A glass titration vessel, 74 mm across with a 4 mm radius round its flat bottom, has to stand centred within 1.5 mm over a magnetic stirrer, on a seat that lifts off for cleaning. The deck beneath is flat, with a raised ring on the stirrer's axis: mean diameter 81.5 mm, 3 mm high, 1.8 mm wide at its root. The driving magnets lie 4.5 mm below the deck's surface. They must stay within 9.5 mm of the stir bar, which lies on the vessel's 2 mm floor. Expect methanol drips, wiping, and about 15 N downward as electrodes are pushed home. A circle of 130 mm is free on the deck, and 1,500 pieces are wanted each year.

Distance to the magnets fixes the floor: 4.5 + 2 of glass leaves 3 mm at most, and I take 2 mm, which puts the bar 8.5 mm away. The material must be non-magnetic, stand methanol and machine cleanly, so I turn it from acetal rod. A mould would hardly pay for one simple ring at this volume.

The bore is 75.5 mm, giving the vessel 0.75 mm all round, and its wall stands 9.5 mm above the floor. A small chamfer leads the glass in. Underneath, a turned groove 2.5 mm wide and 3.5 mm deep drops over the deck's ring with 0.35 mm on each side and 0.5 mm above, so the holder rests on the deck itself. Together the plays add up to 1.1 mm, inside the 1.5 allowed.

The base is 92 mm across and 5 mm high, a step wider than the 85 mm ring above it, which leaves 4 mm of wall outside the groove; at 85 mm only 0.5 mm would be left. The step faces up and gives fingers nothing to lift by, but the holder weighs only about 35 g and comes off with a pinch on the ring's side.

The model, in OpenSCAD:

```openscad
// Cell holder.

$fn = 192;

HOLDER_D = 92;
HOLDER_BASE = 5;
RING_D = 85;
HOLDER_H = 11.5;
HOLDER_BORE = 75.5;
HOLDER_FLOOR = 2;
KERB_D = 81.5;
KERB_GROOVE = [2.5, 3.5];  // width, depth

eps = 0.01;

// Points of a rounded outer top corner at (r, z), from the side to the top.
function rounded(r, z, radius) =
    [for (a = [0 : 7.5 : 90]) [r - radius + radius * cos(a), z - radius + radius * sin(a)]];

module holder_profile() {
    polygon(concat(
        [[0, 0], [HOLDER_D / 2, 0]],
        rounded(HOLDER_D / 2, HOLDER_BASE, 1.5),
        [[RING_D / 2, HOLDER_BASE]],
        rounded(RING_D / 2, HOLDER_H, 1.5),
        [
            [HOLDER_BORE / 2 + 0.6, HOLDER_H],
            [HOLDER_BORE / 2, HOLDER_H - 0.6],
            [HOLDER_BORE / 2, HOLDER_FLOOR],
            [0, HOLDER_FLOOR]
        ]
    ));
}

module holder() {
    rotate_extrude()
        difference() {
            holder_profile();
            translate([(KERB_D - KERB_GROOVE[0]) / 2, -eps])
                square([KERB_GROOVE[0], KERB_GROOVE[1] + eps]);
        }
}

holder();
```
